I need the floor mount for the steel pin that marks a station on our transfer cart's track. The pin stands upright between the rails and a sensor on the cart passes over it. Its foot is threaded M16 and reaches down to the concrete. It screws into a standard M16 nut, 24 mm across flats, which will be welded on top of your part, on the pin's axis.

The pin's top is 150 mm above the floor. Nothing on the cart touches it, but people kick such things: allow 500 N sideways at the top, from any direction. The floor is dry, dusty concrete and takes M10 anchors. We need 40 a year.

The kick sets the size: 500 N x 0.15 m = 75 N m. I use a 120 x 60 mm plate with two 11 mm holes for M10 anchors, 90 mm apart. Pushed the short way, the plate tips over an edge 30 mm from the anchors, so they share 75 / 0.03 = 2.5 kN. Pushed the long way, one anchor holds with about 0.7 kN at 105 mm from the far edge.

Pushed the long way, the 10 mm plate bends with about 43 N m across the middle hole, or 60 MPa, low for S355. The plate is also thick enough to weld the nut to.

The middle hole is 17.5 mm, so the M16 foot passes freely to the floor and only the nut carries thread. The outline and all three holes are laser-cut in one go, with 5 mm corner radii. Paint keeps rust off.

The model, in build123d:

```python
"""Flag plate."""

from build123d import *

FLAG_PLATE = (120, 60, 10)
FLAG_HOLES = 90
CLEAR = {4: 4.5, 5: 5.5, 6: 6.6, 8: 9, 10: 11, 12: 13.5, 14: 15.5, 16: 17.5, 20: 22}  # clearance holes, ISO 273
SIDES = (-1, 1)


def plate(length, width, t, holes=(), radius=0):
    """A flat plate on z = 0 with holes (x, y, d)."""
    with BuildPart() as part:
        with BuildSketch():
            RectangleRounded(length, width, radius) if radius else Rectangle(length, width)
            for x, y, d in holes:
                with Locations((x, y)):
                    Circle(d / 2, mode=Mode.SUBTRACT)
        extrude(amount=t)
    return part.part


FLAG_ANCHORS = [(s * FLAG_HOLES / 2, 0, CLEAR[10]) for s in SIDES]

result = plate(*FLAG_PLATE, [(0, 0, CLEAR[16]), *FLAG_ANCHORS], 5)
```
